- Bearing for one end of a small steel gear shaft in an aluminium housing. The same piece serves at both ends.
- Pivot: hardened and ground, Ø2 mm, 2 mm long, with a 0.2 mm chamfer at its tip. The gear's flat shoulder runs against the bearing.
- Seat: Ø3.2 mm, 1.9 mm deep, blind at both ends of the shaft. The shoulder runs 0.2 mm above the seat's mouth, which is the datum.
- Load: up to 190 N sideways at stall, when the shaft hardly turns. Up to about 1,100 rpm when lightly loaded.
- Greased at assembly and seldom again.
- 6,000 a year.

High load at a standstill and light load at speed suit a greased plain bearing. Over about 1.6 mm of pivot the pressure is 190 / (2 × 1.6) = 59 MPa, which phosphor bronze bears against a hardened pivot. The bush is turned complete from bar.

The shank is 3.22 mm across and is pressed into the 3.2 mm seat. It is 1.8 mm long, so it stops 0.1 mm short of the seat's floor and the flange always lands first. Its end is tapered to start straight.

The flange is 0.2 mm thick and 4.2 mm across. It sets the height of the thrust face and keeps the steel shoulder off the aluminium.

The bore is 2.02 mm, 0.02 mm over the pivot as made. Pressing the shank in closes it by about half of the 0.02 mm interference, which leaves some 0.01 mm to run in. A tight seat leaves less, so the bore is tried with a 2.005 mm plug gauge after pressing, and opened with a burnishing pin if the gauge doesn't enter. A 0.2 mm chamfer at the flange leads the pivot in and holds a little grease.

CAD program (FreeCAD, mm):

```python
"""Pivot bush."""

import FreeCAD as App
import Part
from FreeCAD import Vector

PRESS = 0.02
PIVOT_D = 2
BUSH_WALL, BUSH_RIM, BUSH_FLANGE, BUSH_PLAY = 0.6, 0.5, 0.2, 0.02


class Bush:
    def __init__(self, bore, seat, depth):
        self.bore, self.seat, self.depth = bore, seat, depth


PIVOT_BUSH = Bush(PIVOT_D + BUSH_PLAY, PIVOT_D + 2 * BUSH_WALL, 1.9)
END_PLAY = 0.1
EDGE, SMALL_LEAD = 0.15, 0.2  # taper at the shank's end (twice as long as it is deep); chamfer at the bore's mouth


def section(points):
    """Half of a turned piece's section, from (radius, height) corners."""
    corners = [Vector(r, 0, z) for r, z in points]
    return Part.Face(Part.makePolygon(corners + corners[:1]))


def bush_blank(size):
    """The outside as (radius, height); the flange stands on z = 0 and the shank points down."""
    shank, flange, end = (size.seat + PRESS) / 2, size.seat / 2 + BUSH_RIM, END_PLAY - size.depth
    return [(shank - EDGE, end), (shank, end + 2 * EDGE), (shank, 0), (flange, 0), (flange, BUSH_FLANGE)]


size = PIVOT_BUSH

outside, bore = bush_blank(size), size.bore / 2
half = section([(bore, outside[0][1]), *outside, (bore + SMALL_LEAD, BUSH_FLANGE), (bore, BUSH_FLANGE - SMALL_LEAD)])
sleeve = half.revolve(Vector(0, 0, 0), Vector(0, 0, 1), 360)

result = sleeve
Part.show(result)
```
